Datum: floor under the body's centre; x left, y rearward, z up; mm.

- Upper body half of a 0.3 kg indoor tracked camera. Carries circuit board and head; the robot is lifted by the head (3 N).
- Tub: joint at z 14; post seats (±11.5, ±19.8, 10.6); lip 1.4 high round the 84 x 31 cell bay. Its idler bosses (6.4 across, centred on z 14, x ±12.6 to ±18.8) and motor lugs (15 wide, up to z 17.2, x ±16.4 to ±18.1) rise past the joint: on the left at y -30 and 30, on the right at y 30 and -30. Cell top z 13.6, foam above needs 2.9.
- Motors: 12 wide, tops z 19; the left one at y 30, from x 16.4 to -9.2 with its tags, the right one at y -30, from x -16.4 to 9.2.
- Track lugs pass over at z 24.2, x ±22 to ±40.
- Board: underside z 23.4, holes (12, -5.5), (-12.3, 28.5). At the tail, USB-C at x 0, z 26.6; switch at x 10.3, z 25.8.
- Head: floor's underside z 35.5, holes (±13.8, 2.5 and 19.5); its shell comes down to z 29.7 at nose and tail.
- Swinging chin: 31 wide, part of a ball of radius 36.5 about (0, 0, 48.5), back to y -12.
- Pod shrouds: holes y ±10, z 20.5, faces x ±44.3. Panel hooks catch at x ±35.7, y ±14.4, z 20.5.
- Nose trim: 1.6 pegs, z 15.9 and 18.7.
- 50,000 a year.

The chin and the track lugs leave a narrow body with two low arms, so I mould it in ABS as one shell with a floor. The floor's underside is at 19.2, 0.2 over the motors, and it is 1.6 thick. In front it is cut away from y -26 to -11 for the chin, and a 1.2 mm wall behind that gap shields the cell.

The bay's roof starts at 16.5, which gives the foam its 2.9 mm, and ends at 18.1, well under the lugs. It laps over the tub's lip. Lugs for the shrouds rise from it to 22.6, still 1.6 below the track's lugs.

Four posts carry the head. They are 15 mm tall, so webs tie them to the side walls, and their ends enter the head's floor by 0.6 to place it. Short posts take the board. Two windows in the floor let the leads up. Slides at nose, tail and both sides form the holes that a straight pull cannot.

The part in CadQuery (millimetres):

```python
"""Deck. Upper half of the body. Its floor carries the base board and the head."""

import math
import cadquery as cq

draft, fine_draft = 1, 0.6
wall = 1.6
seam = 0.1
boss_d = 4.2
pilot_d = 1.6
hook_play = 0.1
shut_off_angle = 3.5
axle_y, axle_z = 30, 14
pin_x = 13.8
motor_h = 10
motor_x = 16.4
motor_play = 0.1
motor_lug_w, motor_lug_h = 15, 3.2
channel, cheek_x = 16.5, 18.1
cheek_r = 14.3
nose_y = 40
nose_r = 11
band_y, deck_top, groove_z = 35.5, 29.7, 22.9
deck_floor_z = axle_z + motor_h / 2 + 2 * motor_play
chin_gap = (-26, -11)  # the face's chin swings through the deck here
guard_y, guard_notch_x = (-11.15, -9.95), 13.2  # the wall between chin and cell
bay_x = 42.1
bay_y = 15.5
bay_top = 16.5
bay_wall = 2.1
lap_t, lap_h = 0.95, 1.4  # the deck laps over this lip of the bay
body_screws = [(x, y) for x in (-11.5, 11.5) for y in (-19.8, 19.8)]
body_post_z = 10.6
pin_boss_d, pin_collar_x = 6.4, 18.8
spigot_h = 0.6
neck_screws = [(x, y) for x in (-13.8, 13.8) for y in (2.5, 19.5)]
shroud_screws = [(y, 20.5) for y in (-10, 10)]
lead_window = ((6, 15.7), (5.2, 16.2))
usb_recess = (13, 35)  # width and floor of the room for a plug's grip
rib_pegs_z, rib_peg_d = (15.9, 18.7), 1.6
peg_play = 0.2
pod_wall_x = 44.4
panel_hook_root, panel_hook_l, panel_hook_w = (46.2, 14.6, 20.5), 10.5, 4  # two hooks face each other, and catch behind posts on the deck
head_z = 48.5
head_floor = -13
base_board_z, base_board_t = 23.4, 1.6
base_screws, base_rests = [(12, -5.5), (-12.3, 28.5)], [(-12.5, -8), (13.3, 27.3)]  # no screw stands over a motor
usb_at = (0, 31.7, 180)
switch_at = (10.3, 31.5, 180)
usb_size, lever_z = (8.94, 3.26), 0.75


def lean(length, angle=draft):
    return abs(length) * math.tan(math.radians(angle))


def rod(d, start, way, length, angle=0):
    """A round pin of diameter d at start. It narrows on its way by the angle, or widens if that is negative."""
    start, way, end_r = cq.Vector(start), cq.Vector(way), d / 2 - lean(length, angle)
    if angle:
        return cq.Workplane(obj=cq.Solid.makeCone(d / 2, end_r, length, start, way))
    return cq.Workplane(obj=cq.Solid.makeCylinder(d / 2, length, start, way))


def pilot(start, way, depth):
    """A cored hole for a thread-forming screw."""
    return rod(pilot_d + 0.04, start, way, depth, fine_draft)


def block(x, y, z, angle=0):
    """A block between the limits x and y at z[0], whose sides lean in toward z[1]."""
    (x0, x1), (y0, y1), high = sorted(x), sorted(y), abs(z[1] - z[0])
    wide, deep, inset = x1 - x0, y1 - y0, lean(high, angle)
    if z[1] > z[0]:
        plane = cq.Plane((x0, y1, z[0]), (1, 0, 0), (0, -1, 0))
    else:
        plane = cq.Plane((x0, y0, z[0]), (1, 0, 0), (0, 1, 0))
    return cq.Workplane(plane).wedge(wide, high, deep, inset, inset, wide - inset, deep - inset, centered=False)


def side_view(half, *corners):
    """The outline through corners (y, z), drawn out to x = +-half."""
    return cq.Workplane("YZ", origin=(-half, 0, 0)).polyline(corners).close().extrude(2 * half)


def between_cheeks(half, z0, z1):
    """The room out to x = +-half at z0, with draft toward z1."""
    return block((-half, half), (-70, 70), (z0, z1), fine_draft)


def both_ends(*corners):
    """The corners, and their mirror images back along the other side."""
    return [*corners, *((-y, z) for y, z in corners[::-1])]


def stadium(r, half):
    """All within the distance r from the line between the axles, out to x = +-half."""
    return (
        cq.Workplane("YZ", origin=(-half, 0, axle_z))
        .slot2D(2 * axle_y + 2 * r, 2 * r)
        .extrude(2 * half)
    )


def half_turn(solid):
    """The solid, and its copy on the other side and end of the body."""
    return solid.union(solid.rotate((0, 0, 0), (0, 0, 1), 180))


def four_corners(solid):
    """The solid, and its mirror images across both upright middle planes."""
    return half_turn(solid.union(solid.mirror("YZ")))


def catch_y(length):
    """Where the face stands that a hook of that length catches."""
    return lean(length, fine_draft) + hook_play


UP = (0, 0, 1)
DOWN = (0, 0, -1)
LEFT = (1, 0, 0)
RIGHT = (-1, 0, 0)
BACK = (0, 1, 0)


def upper_nose(inset, half):
    """The upper half of nose and tail, out to x = +-half."""
    y, r = nose_y - inset, nose_r - inset
    return block((-half, half), (-y, y), (axle_z - 1, axle_z + r)).edges("|X and >Z").fillet(r)


def pin_boss(play=0):
    return rod(pin_boss_d + play, (pin_x - 1.2 - play, -axle_y, axle_z), LEFT, pin_collar_x - pin_x + 1.2 + 2 * play)


def motor_lug(play=0):
    """The tub's cheek rises past the axle here, to take the motor's screws; the deck is cut away for it."""
    half = motor_lug_w / 2 + play
    return block((motor_x - 1, cheek_x + 1), (axle_y - half, axle_y + half), (axle_z, axle_z + motor_lug_h + play), shut_off_angle)


def bay_room(z, grow=0):
    """The cell's bay, from the axles' level to z."""
    return block((-bay_x - grow, bay_x + grow), (-bay_y - grow, bay_y + grow), (axle_z, z), fine_draft)


def deck_well(half):
    """The deck's open top, down to its floor and through the gap for the chin."""
    low, top = band_y - wall, deck_floor_z + wall
    high = low + lean(deck_top - top, fine_draft)
    well = side_view(half + 1, (-high, deck_top), (-low, top), (chin_gap[0], top), (chin_gap[0] + 0.4, axle_z), (guard_y[0], axle_z),
                     (chin_gap[1], top), (low, top), (high, deck_top))
    return well.intersect(between_cheeks(half, deck_top, axle_z))


def port_cutters():
    """Holes in the tail for the USB-C socket and the switch lever, and a recess for the plug's grip."""
    top = base_board_z + base_board_t
    return (
        cq.Workplane("XZ", origin=(0, band_y + 1, 0))
        .pushPoints([(usb_at[0], top + usb_size[1] / 2)])
        .slot2D(9.4, 3.7)
        .pushPoints([(switch_at[0], top + lever_z)])
        .rect(3.6, 1.5)
        .extrude(wall + 1.2)
        .union(block((usb_at[0] - usb_recess[0] / 2, usb_at[0] + usb_recess[0] / 2), (usb_recess[1], band_y + 1), (groove_z + 0.4, deck_top - 0.3)))
    )


top = deck_floor_z + wall
deck = (
    stadium(cheek_r, cheek_x + 1)
    .intersect(between_cheeks(cheek_x, axle_z, deck_top))
    .cut(block((-channel - 0.15, channel + 0.15), (-50, 50), (deck_top + 1.5, axle_z), fine_draft))
    .union(upper_nose(0, channel + 0.8))
)

# The upright bands at nose and tail, with a shadow line at foot and top
edge = band_y - lean(deck_top - groove_z)
bands = both_ends((band_y, groove_z - 2), (band_y, groove_z), (edge, deck_top - 0.6), (edge - 0.7, deck_top - 0.6), (edge - 0.7, deck_top - seam))
deck = (
    deck
    .union(side_view(channel, *bands).intersect(block((-channel + 0.1, channel - 0.1), (-50, 50), (groove_z - 2, deck_top), fine_draft)))
    .union(side_view(channel + 0.8, *bands).intersect(stadium(cheek_r - 0.3, cheek_x)))
    .union(bay_room(bay_top + wall, bay_wall).cut(block((-channel - 0.8, channel + 0.8), (-20, 20), (0, 20))))
    .intersect(block((-70, 70), (-70, 70), (axle_z, 70)))
)

# Hollowed from above and from below
well = deck_well(motor_x + 0.15)
under = (
    side_view(motor_x + 1, *both_ends((nose_y, axle_z), (nose_y, groove_z), (band_y - 0.1, groove_z), (band_y - 0.2, deck_floor_z)))
    .intersect(between_cheeks(motor_x, axle_z, deck_top))
    .intersect(upper_nose(wall, channel))
)
deck = deck.cut(well).cut(under).cut(bay_room(bay_top)).cut(bay_room(axle_z + lap_h + seam, lap_t + seam))

# The guard's upper half, with a notch for the right motor's leads
guard = (
    block((-channel - 1, channel + 1), guard_y, (axle_z, deck_floor_z + 0.5), -fine_draft)
    .cut(well)
    .cut(block((guard_notch_x, cheek_x + 1), (-bay_y, 0), (axle_z, bay_top), draft))
)
deck = (
    deck.union(guard)
    .cut(half_turn(block((-channel, channel), (band_y - 0.6, band_y + 1), (groove_z, groove_z + 0.7))))
    .cut(half_turn(pin_boss(0.3)))
    .cut(half_turn(motor_lug(0.15)))
)

# Bosses for the tub's screws, tied to the cheeks
for x, y in body_screws:
    end = deck_floor_z + 0.5 if y > 0 else axle_z + 3.5
    deck = (
        deck.union(rod(boss_d, (x, y, body_post_z), UP, end - body_post_z, -draft if y > 0 else 0))
        .union(block((x, math.copysign(channel + 0.5, x)), (y - 1.2, y + 1.2), (axle_z + 0.5, end - 0.3)))
        .cut(pilot((x, y, body_post_z), UP, 5.8))
    )

# Posts for the head
for x, y in neck_screws:
    high = head_z + head_floor + spigot_h - top
    deck = (
        deck.union(rod(boss_d + 0.3, (x, y, top), UP, high, fine_draft))
        .union(block((x, math.copysign(channel + 0.6, x)), (y - 0.6, y + 0.6), (top, axle_z + cheek_r - 1), fine_draft))
        .cut(pilot((x, y, top + high), DOWN, 7.5))
    )

# Posts for the base board; their holes are blind
for x, y in base_screws:
    deck = (
        deck.union(rod(boss_d, (x, y, top), UP, base_board_z - top))
        .union(rod(boss_d, (x, y, deck_floor_z), DOWN, wall))
        .cut(pilot((x, y, base_board_z), DOWN, 5))
    )
for x, y in base_rests:
    deck = deck.union(rod(2, (x, y, top), UP, base_board_z - top))
window = block(*lead_window, (deck_floor_z - 1, top + 1))
deck = deck.cut(window).cut(window.mirror("YZ"))

# Lugs for the shrouds' screws, and posts for the side panels' hooks
for y, z in shroud_screws:
    end = pod_wall_x - lean(z - axle_z, fine_draft)
    lug = rod(boss_d, (end, y, z), RIGHT, 7).union(
        block((end - 7.1, end - 0.1), (y - boss_d / 2 - 0.1, y + boss_d / 2 + 0.1), (bay_top + 1, z), draft)
    )
    deck = deck.union(half_turn(lug)).cut(half_turn(pilot((end, y, z), RIGHT, 5.8)))
x, y, z = panel_hook_root
x, y = x - panel_hook_l, y - catch_y(panel_hook_l)
deck = deck.union(four_corners(block((x, x + 2.2), (y - 2.6, y), (bay_top + 1, z + panel_hook_w / 2), fine_draft)))
for z in rib_pegs_z:
    deck = deck.cut(rod(rib_peg_d + peg_play, (0, -nose_y - 1, z), BACK, 4.6))
deck = deck.cut(port_cutters())

result = deck
```
